Two bars, one at the sill and one at the lintel, close the transformer doorway against rain (IP33). Make them one part.

Datum: the wall's outer face and the middle of the doorway, which is 2,100 mm high. The side posts' lips end 875 mm to each side, with their front faces 31 mm in. A sponge gasket 25 mm wide runs round lips and bars, and the leaves press on it.

Door bolts and lock rods pass behind the bars, just over 36 mm in. Their tips stop 10 mm from sill or lintel and draw back at least 25 mm.

At the sill, two door-stay pillars with 28 mm feet stand 620 mm to each side, 57 mm in. A 20 m/s wind (300 Pa on a 0.9 x 2.1 m leaf, stay lever 176 mm) puts 1.45 kN on each. At the lintel, an M5 earth screw enters from inside 830 mm to each side, 18 mm down.

600 a year.

The bar has to be a gasket bed, a keeper for the bolts and a foot for the stays. Rolled angle 30 x 30 x 5 in S235 does all three, and it only needs sawing, drilling and tapping.

The gap between the posts' lips is 1,750 mm. A bar of just that length wouldn't go into a frame welded 1 mm narrow, so it is sawn to 1,746 mm; the gasket covers the 2 mm left at each end. Its upright leg stands 31 mm in, flush with them, so the gasket lies on one plane. The leg is 30 mm high: it takes the 25 mm gasket, and a bolt whose tip is 10 mm from the sill overlaps it by 20 mm. Drawn back 25 mm, the tip clears it by 5 mm.

The other leg lies on the sill and carries the pillars. It ends 61 mm in, so 18 mm of each 28 mm foot rests on it. That weld is to be load-tested at 1.45 kN.

5 mm of steel gives an M5 screw six pitches of thread. The holes are symmetrical, so the bar also serves turned over; at the sill they stay empty.

The part in OpenSCAD (millimetres):

```openscad
// Transformer door stop, as it lies at the sill.
// Origin: middle of the doorway, on the sill, 31 mm in from the wall's outer face; y points inward, z up.

$fn = 96;

TRANSFORMER_LEAF = 900;
TRANSFORMER_OPENING = 2 * TRANSFORMER_LEAF;
LIP = 25;
END_GAP = 2;  // from each end to the post's lip, for the saw's and the welded frame's tolerances
STOP_LEG = 30;
STOP_T = 5;
BOND_U = 70;
BOND_DROP = 18;
BOND_D = 5;
eps = 0.01;

module angle_section(leg, wall) {
    polygon([[0, 0], [leg, 0], [leg, wall], [wall, wall], [wall, leg], [0, leg]]);
}

opening = TRANSFORMER_OPENING;

difference() {
    translate([-opening / 2 + LIP + END_GAP, 0, 0])
        rotate([90, 0, 90])
            linear_extrude(height = opening - 2 * (LIP + END_GAP))
                angle_section(STOP_LEG, STOP_T);

    for (side = [-1, 1])
        translate([side * (opening / 2 - BOND_U), -eps, BOND_DROP])
            rotate([-90, 0, 0])
                cylinder(h = STOP_T + 2 * eps, d = BOND_D);
}
```
